Instruments that must stay below 80 °C have to be connected to a reactor lid at up to 300 °C. Design the piece between them, carrying gas at 10 MPa, and 13 in a fault. The datum is its sealing face on the lid: below lies a G 1/8 parallel thread, usable to 10 mm, and a soft nickel ring, 10.2 × 13.5 × 1.5 mm, that needs about 9 kN to seat. The upper end enters a ferrule union for 8 mm tube, 16 mm deep. Neighbouring fittings leave room for a spanner only from 20 mm up, and total height is limited to 100 mm. The instrument weighs up to 0.2 kg. Call for 320 a year.

Little metal along the length and much surface around it keep the top cool. 316 conducts poorly, and one piece turned from 14 mm hexagon bar has no joint to leak.

The stud is 8 mm long, with a 13.5 mm shoulder over the ring. Its undercut is the weakest section: 8.4 mm outside and 3.5 mm bore leave 46 mm². Cold-drawn bar that yields at 380 MPa bears 17 kN there, against 9 to seat the ring.

The hexagon stands from 22 to 33 mm above the shoulder, where a spanner can swing. From its top upward, eight 13.5 mm fins at 5 mm pitch sit on a 10 mm core. From 31 mm up the bore widens to 5 mm, which thins the core to 59 mm² and slows the heat.

The top 19 mm is plain 8 mm tube for the union. With its 1.5 mm wall, 13 MPa gives about 30 MPa of hoop stress. Height is 89 mm. I expect about 60 °C at the top, to be tested.

CAD program (CadQuery, mm):

```python
"""Cooling neck. A G 1/8 stud with a sealing shoulder below, and a tube end above; it should keep the instrument on its upper end near 60 C."""

import math
import cadquery as cq

G_D = 9.73
G_STUD = 8
G_RELIEF_D = 8.4
G_RELIEF = 2
GASKET_D = 13.5
NECK_H, NECK_D, NECK_FLATS, NECK_FOOT, NECK_HEX_AT, NECK_EDGE = 89, 10, 14, 10, 22, 0.7  # cooling neck; heights above its sealing shoulder, z = 0
NECK_BORE, NECK_THROAT, THROAT_L = 5, 3.5, 39  # the narrow bore leaves 46 mm2 in the undercut: 17 kN in drawn bar, against 9 to seat the ring
SPOUT_D = 8
SPOUT_EDGE = 0.3
FIN_T, FIN_PITCH, FINS, FINS_AT = 2, 5, 8, 33


def ring(outer_d, inner_d, z0, z1):
    return cq.Workplane("XY", origin=(0, 0, z0)).circle(outer_d / 2).circle(inner_d / 2).extrude(z1 - z0)


def hole(z, d, depth):
    """A drilled hole with its 118 degree point."""
    return (
        cq.Workplane("XZ")
        .polyline([(0, z + 1), (d / 2, z + 1), (d / 2, z - depth), (0, z - depth - 0.3 * d)])
        .close()
        .revolve(360, (0, 0), (0, 1))
    )


FINS_END = FINS_AT + (FINS - 1) * FIN_PITCH + FIN_T
NECK_GROOVES = [(NECK_FOOT, NECK_HEX_AT)] + [(FINS_AT + k * FIN_PITCH + FIN_T, FINS_AT + (k + 1) * FIN_PITCH) for k in range(FINS - 1)]
SPOUT_DEPTH = NECK_H + G_STUD - THROAT_L


def neck_section():
    """Without its undercut, grooves and hexagon."""
    r, shoulder, spout = G_D / 2, GASKET_D / 2, SPOUT_D / 2
    return (
        cq.Workplane("XZ")
        .moveTo(0, -G_STUD)
        .lineTo(r - NECK_EDGE, -G_STUD)
        .lineTo(r, NECK_EDGE - G_STUD)
        .lineTo(r, 0)
        .lineTo(shoulder, 0)
        .lineTo(shoulder, FINS_END)
        .lineTo(spout + 1, FINS_END)
        .tangentArcPoint((spout, FINS_END + 1), relative=False)
        .lineTo(spout, NECK_H - SPOUT_EDGE)
        .lineTo(spout - SPOUT_EDGE, NECK_H)
        .lineTo(0, NECK_H)
        .close()
    )


def undercut():
    """The thread relief of a G 1/8 stud, under a shoulder at z = 0."""
    return ring(2 * G_D, G_RELIEF_D, -G_RELIEF, 0)


neck = neck_section().revolve(360, (0, 0), (0, 1)).cut(undercut())
for z0, z1 in NECK_GROOVES:
    neck = neck.cut(ring(GASKET_D + 1, NECK_D, z0, z1))

hexagon = (
    cq.Workplane("XY", origin=(0, 0, NECK_HEX_AT))
    .polygon(6, NECK_FLATS / math.cos(math.radians(30)))
    .extrude(FINS_AT - NECK_HEX_AT)
)
throat = cq.Workplane("XY", origin=(0, 0, -G_STUD)).circle(NECK_THROAT / 2).extrude(G_STUD + NECK_H)
neck = neck.union(hexagon).cut(throat).cut(hole(NECK_H, NECK_BORE, SPOUT_DEPTH))

result = neck
```
